Three arms of a gear puller swing from this piece, which passes their pull to the hydraulic cylinder. The datum is the cylinder's shoulder face.

- The cylinder has an M76 x 2 thread running from 5 to 55 mm behind the shoulder, which is 86 mm across. The joint must not work loose.
- Arm pivots lie 21 mm behind the shoulder and 103 mm from the axis, on pins of 16.9 mm.
- Stations are at 0, 120 and 240 degrees, with a spare at 300 for work with two opposite arms.
- Each arm is 18 mm thick and 40 mm wide, and ends 19 mm behind its pivot. It swings outward from parallel and must be stopped at 30 degrees.
- An arm pulls forward with up to 122 kN. If the work sticks with the arms wide open, it pulls 150 kN forward and 110 kN outward.
- A collar works in front of the shoulder, so nothing may stand past it by more than 1 mm.
- Outdoor use, 1,000 a year.

The arms pull 103 mm from the axis, and the shoulder takes their pull within 43 mm, so the crosshead is a 42 mm thick plate with a hub of 56 mm radius and four forks out to 120 mm. I cut the blank from 42CrMo4 plate, machine it, harden it to 45 HRC and phosphate it.

Each fork is 42 mm wide with an 18.2 mm slot, which leaves two cheeks of 11.9 mm. At the slot's floor, 25.5 mm inside the pivot, 122 kN bends them with 122,000 × 25.5 / 7,000 mm³ = 445 MPa. A sticking part makes about 660 MPa, against a yield near 1,300.

Part of the slot's floor slopes at 30 degrees, 20 mm from the pivot. The arm's inner edge lands flat on it, so the fork is also the opening stop. The deeper floor's corners have a 4 mm radius.

A radial M8 hole takes a locking screw that bears on the thread.

The part in CadQuery (millimetres):

```python
"""Crosshead. z = 0 is its rear face and +z points forward; the cylinder's shoulder bears on the front face, at z = 42."""

import cadquery as cq
from math import atan2, degrees, hypot

JAWS = (0, 120, 240)
STATIONS = (*JAWS, 300)  # the fourth takes an arm for two-jaw work, at two thirds of the rating
WIDEST = 30
SEAT_D = 76
HEAD_T, HUB_R, FORK_R, FORK_W, FLANK_R, NOTCH_R = 42, 56, 120, 42, 30, 12
PIVOT_X, PIVOT_R = HEAD_T / 2, 103
SET_SCREW = 8
SET_SCREW_AT = 180
SIDE_PLAY = 0.1
ARM_W = 40
ARM_T = 18
FORK_DEPTH, FORK_ROOT_R, STOP_CORNER = 25.5, 4, 0.5  # the floor under the pivot; its rear slopes, and stops the open arm's heel
PIVOT_HOLE = 17


def at_stations(body):
    return [body.rotate((0, 0, 0), (0, 0, 1), a) for a in STATIONS]


head = cq.Workplane("XY").circle(HUB_R).extrude(HEAD_T)
fork = cq.Workplane("XY").box(FORK_R, FORK_W, HEAD_T, centered=(False, True, False))
for arm in at_stations(fork):
    head = head.union(arm)

for start, end, radius in ((JAWS[0], JAWS[2], FLANK_R), (JAWS[2], 360, NOTCH_R)):
    head = (
        head.edges("|Z")
        .filter(lambda e: hypot(e.Center().x, e.Center().y) < HUB_R + 1)
        .filter(lambda e: start < degrees(atan2(e.Center().y, e.Center().x)) % 360 < end)
        .fillet(radius)
    )

for slope, depth, corner in ((0, FORK_DEPTH, FORK_ROOT_R), (WIDEST, ARM_W / 2, STOP_CORNER)):
    slot = (
        cq.Workplane("XY")
        .box(FORK_R, ARM_T + 2 * SIDE_PLAY, 2 * HEAD_T, centered=(False, True, True))
        .edges("|Z")
        .fillet(corner)
        .translate((-depth, 0, 0))
        .rotate((0, 0, 0), (0, 1, 0), slope)
        .translate((PIVOT_R, 0, PIVOT_X))
    )
    for tool in at_stations(slot):
        head = head.cut(tool)

head = head.cut(cq.Workplane("XY").circle(SEAT_D / 2).extrude(HEAD_T))

pivot = (
    cq.Workplane("XZ", origin=(PIVOT_R, FORK_W / 2, PIVOT_X))
    .circle(PIVOT_HOLE / 2)
    .extrude(FORK_W)
)
for tool in at_stations(pivot):
    head = head.cut(tool)

set_screw = (
    cq.Workplane("YZ", origin=(HUB_R, 0, HEAD_T / 2))
    .circle(SET_SCREW / 2)
    .extrude(-HUB_R / 2)
    .rotate((0, 0, 0), (0, 0, 1), SET_SCREW_AT)
)
head = head.cut(set_screw)

result = head
```
